A bicycle's seat tube is slit down the back so that a bolt can draw it shut on the seat post. Design the ear that passes the bolt's pull to the tube; one sits on each side of the slit, so we need 60,000 a year.

Measure from the seat tube's axis and the bicycle's middle plane. The steel tube is 28 mm outside and its slit 3 mm wide. The M6 bolt runs straight across, 19 mm behind the axis and 14 mm below the tube's mouth. On the outside, the flattened end of a steel seat stay lies against the ear, 14 mm from the middle plane, and is joined to it.

Allow 5 kN in the bolt and 450 N from the stay. The joint stands in the rain.

I make the ear from 16 mm round bar in S355, which welds well to both tube and stay. It starts at the slit's edge, 1.5 mm from the middle, and ends at the stay, 14 mm out, so it is 12.5 mm long. That leaves 3 mm between the two ears for drawing the slit shut.

A 6.5 mm hole clears the bolt. The side toward the tube is notched to a 14 mm radius, so the ear sits on the tube like a saddle over the first 7 mm of its length and can be welded there. The notch leaves about 1.8 mm of metal beside the hole. Where it cuts deepest, 143 mm² remain, and even the full 5 kN would give only 35 MPa.

The weld is the weak spot, because all the pull leaves through it. A 3 mm fillet along both edges of the notch is 22 mm long in all, with a throat of 46 mm². 5 kN shears it at 108 MPa. The bolt is also about 6.6 mm to one side of the weld, and these 33 N·m pry at it with some 160 MPa. Together that is equivalent to about 250 MPa, and the stay's 450 N adds 70 MPa at most. S355 yields at 355 MPa, so the joint holds, but with little to spare: the fillet must not be smaller than 3 mm.

Sawing, drilling and notching are all it needs before welding. Bare S355 rusts in the rain, so the ear is painted with the frame. Plain bar has no handed features, so the same piece serves both sides.

CAD program (CadQuery, mm):

```python
"""Binder boss.

The origin is on the bolt's axis at the ear's inner end, 1.5 mm from the middle plane.
z runs outward along the bolt, x forward to the seat tube's axis, and y along the tube.
"""

import cadquery as cq

SEAT_D = 28
SLIT_W = 3
BINDER_BACK = 19
BINDER_D = 16


def sleeve(d, hole, length):
    return cq.Workplane("XY").circle(d / 2).circle(hole / 2).extrude(length)


BINDER_L = (SEAT_D - SLIT_W) / 2

mitre = (
    cq.Workplane("XZ", origin=(BINDER_BACK, 0, -SLIT_W / 2))
    .circle(SEAT_D / 2)
    .extrude(BINDER_D, both=True)
)

result = sleeve(BINDER_D, 6.5, BINDER_L).cut(mitre)
```
